This link joins the shoulder and elbow of a 25 kg handling robot; 500 a year. Datum: shoulder axis and the robot's middle plane, from which "out" is measured.

- Elbow axis: parallel, 770 mm away.
- Shoulder reducer: output face 100 out, pilot Ø160 x 8; M10 threads, 15 on Ø124 and 6 on Ø88.
- Elbow reducer: flange face 84 out, pilot Ø128 x 26; 16 M6 on Ø145.
- Shoulder stop: foot 80 x 30, two M10 56 apart, underside 109 out, 128 up from the shoulder axis; blow 54 kN lengthwise.
- Elbow stop: foot 60 x 30, two M8 16 apart, underside 115 out, 99 down from the elbow axis, 12° to the rear; blow 34 kN.
- The elbow's rib sweeps radii 99 to 126, up to 104 out. Shoulder lugs reach 89 out.
- A 21 mm cable bundle runs from joint to joint, protected.
- Two cable clamp plates, 160 out, each on two M6 48 apart; two hose saddles, 212 out, each on two M4 38 apart.
- A Ø5 gauge pin sets each joint to zero: 44 forward and 106 up from the shoulder axis, 27 forward and 81 down from the elbow axis.
- Each reducer has an M10 x 1 grease plug in the arm; an M5 screw earths the arm.
- Drive torque: 3,000 N m peak.
- Foundry mist and dust.

A closed section resists bending and twist together and can hide the cables, so the arm is a hollow sand casting. Ductile iron gives stiffness and strong threads for the stops. Both hubs are machined in one clamping, which keeps the axes parallel.

The walls are about 11 mm. Mid-length the section is roughly 133 x 81 mm; even if the whole shoulder blow reached it, 54 kN x 0.128 m = 6,900 N m over 138,000 mm³ gives 50 MPa, before the windows are allowed for.

One core forms the cable tunnel. A scoop at each hub and two oval windows in the inner face hold it during casting, and later give access to screws and cables.

Each stop stands in a pocket 8 mm deep and 0.2 mm longer than its foot. The pocket's end wall takes the blow, and the stop's screws keep it from tipping.

The shoulder flange is 22 mm thick, with spot faces under its 21 screws.

The part in FreeCAD (millimetres):

```python
"""Lower arm. J2 is the shoulder axis and J3 the elbow axis. The origin is on J2 in the robot's middle plane; x points forward, z runs to J3, and out is -y."""

import math
import FreeCAD as App
import Part
from FreeCAD import Vector

ARM_LENGTH = 770  # J2 to J3
DRAFT = 1.5  # castings and mouldings
SLOPE = math.tan(math.radians(DRAFT))
CHEEK_Y0 = -50
HUB2_R, HUB3_R, ARM_PARTING, ARM_WALL = 98, 80, -130, 11
ARM_REAR = [(-93, 90), (-89, 200), (-88, 310), (-92, 520), (-94, 620), (-88, 715)]  # x, z
ARM_FRONT = [(90, 77), (77, 149), (66, 213), (43, 435), (47, 574), (65, 689)]
ARM_FACES = [(-110, -136, -104), (0, -164, -104), (100, -191, -105), (210, -206, -120), (380, -209, -128), (530, -205, -126), (610, -195, -118), (700, -175, -109), (770, -156, -107), (860, -137, -107)]  # z, y of the outer crown, y of the inner face
ARM_CROWN_R = 220
HUB2_Y, HUB2_FLOOR, HUB3_Y, HUB3_FLOOR = -100, -122, -84, -132
SPOT_D, SPOT_DEPTH = 19, 2  # spot faces under the J2 screws
SCOOP2, SCOOP3 = ((0, 0, 85), (0, 176, 39)), ((0, ARM_LENGTH, 65), (-27, 616, 33))  # x, z, radius at each end
ARM_OVALS = [(-6, 232, -4), (-22, 510, 0)]  # x, z, turn
ARM_CLIPS = [(-12, 252), (-24, 546)]  # x, z of the two small saddles outside
CLIP_Y = -212
CLAMP_PLATES = [(-4, 100, 0), (-13, 703, 171)]  # x, z, heading
CLAMP_PLATE_Y = -160
J3_SEAT_Y = -48
SHOULDER_FOOT = (80, 12)
ELBOW_FOOT = (60, 10)
STOP_W = 30
STOP_SUNK = 8
STOP_PLAY = 0.1  # at each end of a stop in its pocket
J2_STOP_R, J2_STOP_Y, J3_STOP_R, J3_STOP_Y = 128, -109, 99, -115  # from the axis, and the pocket's floor
J3_STOP_TURN = 12  # to the rear from the arm's line
ZERO_D, ZERO_WAY = 5, 5.5  # the gauge pin, which enters a pair of slots or reamed holes when its axis is at zero, and its way to them
LEAD_IN = 0.4  # chamfer at the mouth of each seat in a casting
THIN_T = 2
PLATE_T = 4


def facing(way, x=0, y=0, z=0):
    """A frame at a point whose Z looks along -y or +y. Its X is the link's x."""
    return App.Placement(Vector(x, y, z), App.Rotation(Vector(1, 0, 0), 90 if way == "-y" else -90))


def polar(r, angle):
    return r * math.cos(math.radians(angle)), r * math.sin(math.radians(angle))


def ring(pcd, count, start=0):
    return [polar(pcd / 2, start + 360 * k / count) for k in range(count)]


def corners(w, h, x=0, y=0):
    return [(x + i * w / 2, y + j * h / 2) for i, j in ((1, 1), (-1, 1), (-1, -1), (1, -1))]


def shift(x, y, z=0):
    return App.Placement(Vector(x, y, z), App.Rotation())


def up(z):
    return shift(0, 0, z)


def spin(angle):
    return App.Placement(Vector(), App.Rotation(Vector(0, 0, 1), angle))


HERE = App.Placement()
FLIP = App.Placement(Vector(), App.Rotation(Vector(1, 0, 0), 180))


def turned(profile, at=HERE):
    """A solid of revolution about Z from (radius, z) points."""
    points = [Vector(r, 0, z) for r, z in profile]
    face = Part.Face(Part.makePolygon(points + points[:1]))
    return face.revolve(Vector(0, 0, 0), Vector(0, 0, 1), 360).transformed(at.toMatrix())


def rod(r, z0, z1, at=HERE, taper=0.0):
    """A cylinder along Z that has radius r at z1, and grows toward z0 by the taper."""
    return turned([(0, z0), (r + taper * abs(z1 - z0), z0), (r, z1), (0, z1)], at)


def rounded(w, h, radius):
    """A centred rectangle with round corners."""
    arcs = []
    for k, (x, y) in enumerate(corners(w - 2 * radius, h - 2 * radius)):
        arcs.append([Vector(x, y, 0) + Vector(*polar(radius, 90 * k + a), 0) for a in (0, 45, 90)])
    edges = []
    for arc, following in zip(arcs, arcs[1:] + arcs[:1]):
        edges += [Part.Arc(*arc).toShape(), Part.LineSegment(arc[2], following[0]).toShape()]
    return Part.Wire(edges)


def prism(wire, z0, z1, at=HERE):
    """A profile extruded from z0 to z1."""
    face = Part.Face(wire.translated(Vector(0, 0, z0)))
    return face.extrude(Vector(0, 0, z1 - z0)).transformed(at.toMatrix())


def lofted(layers, at=HERE, ruled=False):
    """A loft through (z, wire) layers."""
    wires = [wire.translated(Vector(0, 0, z)) for z, wire in layers]
    return Part.makeLoft(wires, True, ruled, False, 8).transformed(at.toMatrix())


def drafted(shape, z0, z1, at, taper):
    """A prism from z0 to z1 that shrinks on the way by taper degrees; shape gives the profile for a growth."""
    grow = -abs(z1 - z0) * math.tan(math.radians(taper))
    return lofted([(z0, shape(0)), (z1, shape(grow))], at, ruled=True)


def teardrop(a, b, grow=0.0):
    """Two circles (x, y, r) and their common tangents."""
    heading = math.degrees(math.atan2(b[1] - a[1], b[0] - a[0]))
    side = math.degrees(math.acos((a[2] - b[2]) / math.dist(a[:2], b[:2])))

    def on(c, angle):
        return Vector(c[0], c[1], 0) + Vector(*polar(c[2] + grow, heading + angle), 0)

    return Part.Wire([
        Part.Arc(on(a, side), on(a, 180), on(a, -side)).toShape(),
        Part.LineSegment(on(a, -side), on(b, -side)).toShape(),
        Part.Arc(on(b, -side), on(b, 0), on(b, side)).toShape(),
        Part.LineSegment(on(b, side), on(a, side)).toShape(),
    ])


def even(rows, count):
    """Rows at even steps, on curves that pass through the given ones without overshooting them."""
    steps = [math.hypot(b[0] - a[0], max(abs(v - u) for u, v in zip(a[1:5], b[1:5]))) for a, b in zip(rows, rows[1:])]
    rates = [[(v - u) / h for u, v in zip(a, b)] for a, b, h in zip(rows, rows[1:], steps)]
    slopes = [rates[0], *([2 * p * q / (p + q) if p * q > 0 else 0 for p, q in zip(a, b)] for a, b in zip(rates, rates[1:])), rates[-1]]
    out = []
    for i in range(count):
        s, k = i * sum(steps) / (count - 1), 0
        while k < len(steps) - 1 and s > steps[k]:
            s, k = s - steps[k], k + 1
        t, h = s / steps[k], steps[k]
        out.append([(1 + 2 * t) * (1 - t) ** 2 * a + t * (1 - t) ** 2 * h * p + t * t * (3 - 2 * t) * b + t * t * (t - 1) * h * q for a, b, p, q in zip(rows[k], rows[k + 1], slopes[k], slopes[k + 1])])
    return out


PITCH = {3: 0.5, 4: 0.7, 5: 0.8, 6: 1, 8: 1.25, 10: 1.5, 12: 1.75}
CLEARANCE = {3: 3.4, 4: 4.5, 5: 5.5, 6: 6.6, 8: 9, 10: 11, 12: 13.5}


class Screws:
    """Like screws in one face. Each place is the mouth of a thread, with Z toward the head; grip is what they clamp, and through the length of an open thread."""

    def __init__(self, m, length, grip, frame, points, through=0):
        self.m = m
        self.length = length
        self.grip = grip
        self.frame = frame
        self.points = points
        self.through = through

    def on(self, frame):
        return Screws(self.m, self.length, self.grip, frame * self.frame, self.points, self.through)

    @property
    def places(self):
        return [self.frame * shift(*p) for p in self.points]

    @property
    def pitch(self):
        return PITCH[self.m]

    @property
    def thread_depth(self):
        return self.through or math.ceil(self.length - self.grip + 2 * self.pitch)

    @property
    def drill_depth(self):
        return self.through or self.thread_depth + math.ceil(2.5 * self.pitch)


def holes(places, d, z0, z1):
    """The cylinders of a hole from z0 to z1 at each place."""
    return [Part.makeCylinder(d / 2, abs(z1 - z0), Vector(0, 0, min(z0, z1))).transformed(place.toMatrix()) for place in places]


def tapped(*patterns):
    tools = []
    for s in patterns:
        tools += holes(s.places, s.m, -s.thread_depth, 0.5)
        if not s.through:
            tools += holes(s.places, s.m - s.pitch, -s.drill_depth, 0)
    return tools


def cleared(s, start=-0.5):
    return holes(s.places, CLEARANCE[s.m], start, s.grip + 0.5)


J2_OUT_AT = facing("-y", y=CHEEK_Y0)
J3_CASE_AT = facing("-y", 0, J3_SEAT_Y, ARM_LENGTH)
RIGHT = facing("-y")
CLAMP_PLATES_AT = [facing("-y", x, CLAMP_PLATE_Y, z) * spin(a) for x, z, a in CLAMP_PLATES]
CLIPS_AT = [facing("-y", x, CLIP_Y, z) for x, z in ARM_CLIPS]
STOPS_AT = {2: facing("+y", 0, J2_STOP_Y, J2_STOP_R), 3: facing("+y", 0, J3_STOP_Y, ARM_LENGTH) * spin(J3_STOP_TURN) * shift(0, J3_STOP_R)}
STOP_POCKETS = {2: (SHOULDER_FOOT[0], STOP_W + 9), 3: (ELBOW_FOOT[0], STOP_W + 6)}
CLIP_SCREWS = Screws(4, 8, THIN_T, HERE, ring(38, 2))
J2_OUT_SCREWS = Screws(10, 35, HUB2_Y - HUB2_FLOOR, up(CHEEK_Y0 - HUB2_Y), [polar(r, a + b) for a in (90, 210, 330) for r, b in ((62, -32), (62, -16), (62, 0), (62, 16), (62, 32), (44, -20), (44, 20))])
CLAMP_PLATE_SCREWS = Screws(6, 14, PLATE_T, HERE, [(-24, 52), (24, 52)])
BOND_SCREW, BOND_SPOT = Screws(5, 8, 1, up(-32.5), [(20, 71)]), 14  # the arm's earth, on a bare spot face under the clamp plate
STOP_SCREWS = {2: Screws(10, 20, 7, HERE, ring(56, 2), 18), 3: Screws(8, 22, ELBOW_FOOT[1], HERE, ring(16, 2), 18)}
J3_CASE_SCREWS = Screws(6, 25, 12, up(J3_SEAT_Y - HUB3_Y) * FLIP, ring(145, 16))
J2_ZERO = polar(115, 67.5)
ARM_ZERO = (facing("+y", J2_ZERO[0], J2_STOP_Y + STOP_SUNK, J2_ZERO[1]), 26)
J3_ZERO, ZERO_BOSS_R = (27, -81), 7  # on bosses outside the reducer's flange; the pin goes in from the arm's scoop
HUB_ZERO = (facing("+y", J3_ZERO[0], HUB3_Y, ARM_LENGTH + J3_ZERO[1]), 22)
HUB_ZERO_WAY = (HUB_ZERO[0] * up(HUB3_FLOOR - HUB3_Y) * FLIP, 28)


def reamed(place, depth, d=ZERO_D):
    return holes([place], d, -depth, 1) + holes([place], d - 0.2, -depth - 1, 0)


def grease_port(frame, wall):
    return Screws(10, 8, 0, frame, [(0, 0)], wall)


ARM_PORTS = [grease_port(facing("-y", 0, HUB2_FLOOR - SPOT_DEPTH, -46), 25), grease_port(facing("-y", 8, HUB3_FLOOR, ARM_LENGTH + 50), 15)]


def spline(points, start, end):
    """A curve through the points with the given headings at its ends."""
    curve = Part.BSplineCurve()
    curve.interpolate(Points=points, InitialTangent=Vector(*polar(1, start), 0), FinalTangent=Vector(*polar(1, end), 0))
    return curve.toShape()


def arm_plan(inset):
    """The lower arm from the side: two hubs and the curved edges between them."""

    def low(angle):
        return Vector(*polar(HUB2_R - inset, angle), 0)

    def high(angle):
        return Vector(*polar(HUB3_R + 1.5 - inset, angle), 0) + Vector(0, ARM_LENGTH, 0)

    front = [Vector(x - inset, z, 0) for x, z in ARM_FRONT]
    rear = [Vector(x + inset, z, 0) for x, z in ARM_REAR[::-1]]
    return Part.Wire([
        Part.Arc(low(177), low(270), low(5)).toShape(),
        spline([low(5), *front, high(-13)], 95, 77),
        Part.Arc(high(-13), high(90), high(172)).toShape(),
        spline([high(172), *rear, low(177)], 262, 267),
    ])


def arm_slab(inset):
    """What lies between the arm's bowed inner face and its crowned outer face."""
    layers, half = [], 105
    drop = ARM_CROWN_R - math.sqrt(ARM_CROWN_R**2 - half**2)
    for z, outer, inner in even(ARM_FACES, 16):
        x = -22 * math.sin(math.pi * min(max(z / ARM_LENGTH, 0), 1)) ** 2
        a = Vector(x - half, outer + inset + drop, 0)
        b = Vector(x + half, outer + inset + drop, 0)
        c = Vector(x + half, inner + inset, 0)
        d = Vector(x - half, inner + inset, 0)
        layers.append((z, Part.Wire([
            Part.Arc(a, Vector(x, outer + inset, 0), b).toShape(),
            Part.LineSegment(b, c).toShape(),
            Part.LineSegment(c, d).toShape(),
            Part.LineSegment(d, a).toShape(),
        ])))
    return lofted(layers)


def arm_outer():
    side = facing("-y")
    arm = lofted([(-ARM_PARTING + d, arm_plan(SLOPE * abs(d))) for d in (-40, 0, 100)], side, ruled=True)
    arm = arm.common(arm_slab(0))
    crown = min(arm.Faces, key=lambda face: face.CenterOfMass.y)
    arm = arm.makeFillet(6, crown.Edges)
    inner = max((face for face in arm.Faces if face.CenterOfMass.y > ARM_PARTING), key=lambda face: face.Area)
    arm = arm.makeFillet(2, inner.Edges)
    bosses = [
        rod(87, 115, -HUB2_Y - 3, side, SLOPE),
        rod(HUB3_R, 120, -HUB3_Y, facing("-y", z=ARM_LENGTH), 0.8 * SLOPE),
        rod(ZERO_BOSS_R, -36, 0, HUB_ZERO[0], SLOPE),
    ]
    for axis, at in STOPS_AT.items():
        length, width = STOP_POCKETS[axis]
        bosses.append(drafted(lambda grow: rounded(length + 24 + 2 * grow, width + 18 + 2 * grow, 5 + grow), STOP_SUNK, -122 - at.Base.y, at, -5))
    for x, z in ARM_CLIPS:
        bosses.append(drafted(lambda grow: rounded(54 + 2 * grow, 18 + 2 * grow, 6 + grow), -CLIP_Y, 194, facing("-y", x, 0, z), -8))
    for boss in bosses:
        arm = arm.fuse(boss)
    return arm.removeSplitter()


def seat(frame, mouth, r, floor):
    """A bore about a frame's Z, from its mouth inward, with a lead-in."""
    return turned([(0, mouth + 0.5), (r + LEAD_IN + 0.5, mouth + 0.5), (r, mouth - LEAD_IN), (r, floor), (0, floor)], frame)


ARM_SEATS = [(facing("+y", y=HUB2_Y), 3, 80, 0), (facing("+y", 0, HUB3_Y, ARM_LENGTH), 0, 64, -34)]


def arm_oval(x, z, turn, grow=0.0):
    dx, dz = polar((80 - 46) / 2, 90 - turn)
    return teardrop((x - dx, z - dz, 23), (x + dx, z + dz, 23), grow)


def arm_room():
    """The scoop at each hub, the cable tunnel between them, and its two windows."""
    floor = [(HUB2_FLOOR - SPOT_DEPTH, -120), (HUB2_FLOOR - SPOT_DEPTH, 110), (-132, 215), (-139, 380), (-137, 530), (HUB3_FLOOR, 600), (HUB3_FLOOR, 880), (-60, 880), (-60, -120)]
    room = prism(arm_plan(ARM_WALL + 1), 110, 230, RIGHT)
    room = room.common(prism(rounded(220, 490, 70), 100, 240, RIGHT * shift(-12, 395)))
    room = room.common(arm_slab(ARM_WALL))
    for scoop in (SCOOP2, SCOOP3):
        room = room.fuse(drafted(lambda grow: teardrop(*scoop, grow - 0.5), 110, 250, RIGHT, -DRAFT))
    points = [Vector(-130, y, z) for y, z in floor]
    room = room.cut(Part.Face(Part.makePolygon(points + points[:1])).extrude(Vector(260, 0, 0)))
    boss = turned([(0, -5), (42, -5), (39, 7), (0, 7)])
    boss = boss.makeFillet(3, [e for e in boss.Edges if e.CenterOfMass.z > 6.9])
    room = room.cut(boss.transformed(facing("-y", 0, HUB3_FLOOR, ARM_LENGTH).toMatrix()))
    for at in CLAMP_PLATES_AT:
        for place in CLAMP_PLATE_SCREWS.on(at).places:
            room = room.cut(rod(9, -45, 0, place, 0.05))
    for oval in ARM_OVALS:
        room = room.fuse(drafted(lambda grow: arm_oval(*oval, grow), 145, 90, RIGHT, DRAFT))
    return room.removeSplitter()


ARM_BOND = BOND_SCREW.on(CLAMP_PLATES_AT[0])
ARM_THREADS = [J3_CASE_SCREWS.on(J3_CASE_AT), *[STOP_SCREWS[axis].on(at) for axis, at in STOPS_AT.items()], *[CLAMP_PLATE_SCREWS.on(at) for at in CLAMP_PLATES_AT], *[CLIP_SCREWS.on(at) for at in CLIPS_AT], ARM_BOND, *ARM_PORTS]


def stop_pocket(axis):
    length, width = STOP_POCKETS[axis]
    return rounded(length + 2 * STOP_PLAY, width, 4.5)


def arm_casting():
    outer, room = arm_outer(), arm_room()
    arm = outer.cut(room)
    skins = [Part.makeCompound(outer.Faces), Part.makeCompound(room.Faces)]
    # the rims where the scoops and windows break through the arm's skin
    rims = []
    for edge in arm.Edges:
        middle = Part.Vertex(edge.valueAt((edge.FirstParameter + edge.LastParameter) / 2))
        if all(skin.distToShape(middle)[0] < 0.01 for skin in skins):
            rims.append(edge)
    return arm.makeFillet(3, rims)


arm = arm_casting()
for place in ARM_SEATS:
    arm = arm.cut(seat(*place))
arm = arm.cut(cleared(J2_OUT_SCREWS.on(J2_OUT_AT)))
spots = holes(J2_OUT_SCREWS.on(J2_OUT_AT * up(J2_OUT_SCREWS.grip)).places, SPOT_D, 0, SPOT_DEPTH + 1)
arm = arm.cut(spots[0].multiFuse(spots[1:]).removeSplitter())
for axis, at in STOPS_AT.items():
    arm = arm.cut(prism(stop_pocket(axis), 0, STOP_SUNK + 1, at))
arm = arm.cut(holes(ARM_BOND.places, BOND_SPOT, 0, 4))
arm = arm.cut(tapped(*ARM_THREADS))
arm = arm.cut(reamed(*ARM_ZERO))
arm = arm.cut(reamed(*HUB_ZERO))
arm = arm.cut(holes(HUB_ZERO_WAY[:1], ZERO_WAY, -HUB_ZERO_WAY[1], 1))

result = arm
Part.show(result)
```
